Two small motors drive a toy robot, and each needs a first gear on its shaft. That comes to 100,000 gears a year.

Heights are from the motor's mounting face, in mm.

- Shaft: steel, 2 across, knurled, standing 9.5 high. The gear must hold on it without glue or key.
- A lid covers the face up to 2.0.
- Driven wheel: acetal, 32 teeth, module 0.6, 20° pressure angle, profile shift −0.3. It occupies 2.6 to 5.1 and can float by a few tenths.
- Shaft centres: 12.6 apart, with slight play at the wheel's pin.
- Reduction: 3.2 to 1.
- Motor: 9,000 rpm, 1 mN m running, 4 mN m stalled.
- Lightly greased, in a closed case; it should run quietly.

A reduction of 3.2 from 32 teeth means 10 teeth. So few would be badly undercut at standard depth. A profile shift of +0.3 thickens their roots, and since the wheel has −0.3 the 12.6 mm centres still fit.

The load is small: 4 mN m at a 3 mm pitch radius is 1.3 N. Over the wheel's 2.5 mm face, with a form factor of 0.3, that gives 3 MPa. Moulded acetal is strong enough, quieter than metal and cheap at 100,000 a year.

The gear is 4.5 mm long. Set 2.3 mm above the motor's face, it clears the lid by 0.3 mm and covers the wheel's whole face, with spare length for its float.

The bore is 1.97 mm, so it presses on the 2 mm shaft and the knurl bites. About 1.3 mm of plastic remains between bore and tooth root. A lead-in at the motor end starts the press straight.

CAD program (build123d, mm):

```python
"""Pinion. Z = 0 is its motor end, 2.3 above the motor's mounting face; Z points away from the motor."""

import math
from build123d import *

DRAFT = 0.7
LEAD_IN = 0.3
MODULE = 0.6
PINION_TEETH = 10
SHIFT = 0.3
BACKLASH = 0.08
PINION_FACE = 4.5
PINION_BORE = 1.97


def slope(length, angle=DRAFT):
    return length * math.tan(math.radians(angle))


def facing(name, at):
    """A sketch plane that looks along an axis; its points are (x, z) from front and back, (x, y) from above."""
    return {"front": Plane.XZ.offset(-at), "up": Plane.XY.offset(at)}[name]


def pegs(plane, points, d, length, mode=Mode.ADD, draft=DRAFT):
    """Round features that are d across on the plane and widen by the draft along its normal; a negative length runs against it."""
    way, end_d = plane.z_dir * math.copysign(1, length), d + 2 * slope(abs(length), draft)
    places = [Plane(plane.from_local_coords(p), x_dir=plane.x_dir.rotate(Axis((0, 0, 0), way), 100), z_dir=way) for p in points]
    add([Solid.make_cone(d / 2, end_d / 2, abs(length), p) if draft else Solid.make_cylinder(d / 2, abs(length), p) for p in places], mode=mode)


def bores(plane, points, d, depth, draft=0.0):
    """Holes on core pins, each with a lead-in."""
    pegs(plane, points, d, depth, Mode.SUBTRACT, -draft)
    pegs(plane, points, d + 2 * LEAD_IN, math.copysign(LEAD_IN, depth), Mode.SUBTRACT, -45)


def teeth(count, z):
    """Involute teeth of 20 degrees, the first on +X; pinions are shifted out, wheels in and thinned. They are long, to stay in mesh over the pins' play."""
    shift, addendum, dedendum, thinned = (SHIFT, 1.3, 1.15, 0) if count == PINION_TEETH else (-SHIFT, 0.9, 1.55, BACKLASH)
    pitch, pressure = MODULE * count / 2, math.radians(20)
    base, root, tip = pitch * math.cos(pressure), pitch - MODULE * dedendum, pitch + MODULE * addendum
    involute = lambda angle: math.tan(angle) - angle
    half = lambda r: (math.pi / 2 + 2 * shift * math.tan(pressure) - thinned / MODULE) / count + involute(pressure) - involute(math.acos(min(base / r, 1)))
    at = lambda r, angle: (r * math.cos(angle), r * math.sin(angle))
    foot, edges = max(base, root), []
    for k in range(count):
        middle, step = 2 * math.pi * k / count, 2 * math.pi / count
        for s in (-1, 1):
            edges.append(Edge.make_three_point_arc(*(at(r, middle + s * half(r)) for r in (foot, (foot + tip) / 2, tip))))
            if root < foot:
                edges.append(Edge.make_line(at(root, middle + s * half(foot)), at(foot, middle + s * half(foot))))
        edges.append(Edge.make_line(at(tip, middle - half(tip)), at(tip, middle + half(tip))))
        edges.append(Edge.make_line(at(root, middle + half(foot)), at(root, middle + step - half(foot))))
    return facing("up", z) * Face(Wire(edges))


with BuildPart() as pinion:
    extrude(teeth(PINION_TEETH, 0), PINION_FACE, dir=(0, 0, 1))
    bores(Plane.XY, [(0, 0)], PINION_BORE, PINION_FACE)

result = pinion.part
```
